In a filament printer's print head, this tube leads 1.75 mm filament from the cool feeder into the heated block and carries the hot end. Heights are from its lower end, where the nozzle's face presses and seals.

- All neighbours have M6 x 1 threads: heater block up to 5.5 mm, heat sink from 11.2 to 24.1, support from 24.1 to 33.1, lock nut up to 36.1.
- The feed gear's nip is at 44.6; the filament arrives there slightly off line.
- A PTFE tube, 3 mm outside and 2 inside, is to line the hot part, cut to suit. It must not creep upward.
- The block is at 245 °C, the sink should stay near 45. PLA must not soften above the sink.
- 50 N sideways on the nozzle's tip, 13 mm below the datum.
- 5,000 a year.

Heat and bending meet in the 5.7 mm between block and sink. Stainless steel 303 suits both. With a 3.1 mm bore, the section at the thread's root is 10.3 mm², which leads about 6 W over 200 K. The sideways knock bends it with 50 x 24.2 N mm, about 140 MPa.

Since every neighbour is tapped M6, the tube is threaded all along its 36.5 mm, which ends 0.4 mm above the lock nut. It is turned from bar and flashed with brass.

The 3.1 mm bore runs 30 mm up and stops at a shoulder, which holds the PTFE tube down. Above it the passage is 2 mm, the same as the liner's. A 60 degree funnel, 4 mm wide, catches filament that arrives off line. Both ends are chamfered by 0.6 mm outside, and the lower one keeps a flat ring from 3.1 to 4.8 mm as the seal.

The part in FreeCAD (millimetres):

```python
"""Throat. Stainless under its brass colour, so that little heat climbs to the sink and the filament stays stiff above the block."""

import math

import FreeCAD as App
import Part
from FreeCAD import Vector

THREAD_D = 6
PASSAGE = 2
THROAT_L = 36.5
THREAD_CHAMFER = 0.6
FUNNEL_D, FUNNEL_ANGLE = 4, 60
LINER_BORE = 3.1
LINER_DEPTH = 30

throat = Part.makeCylinder(THREAD_D / 2, THROAT_L)
rims = [e for e in throat.Edges if isinstance(e.Curve, Part.Circle)]
throat = throat.makeChamfer(THREAD_CHAMFER, rims)

liner = Part.makeCylinder(LINER_BORE / 2, LINER_DEPTH)
passage = Part.makeCylinder(PASSAGE / 2, THROAT_L)

funnel_depth = FUNNEL_D / 2 / math.tan(math.radians(FUNNEL_ANGLE / 2))
funnel = Part.makeCone(0, FUNNEL_D / 2, funnel_depth, Vector(0, 0, THROAT_L - funnel_depth))

throat = throat.cut(liner).cut(passage).cut(funnel)

result = throat
Part.show(result)
```
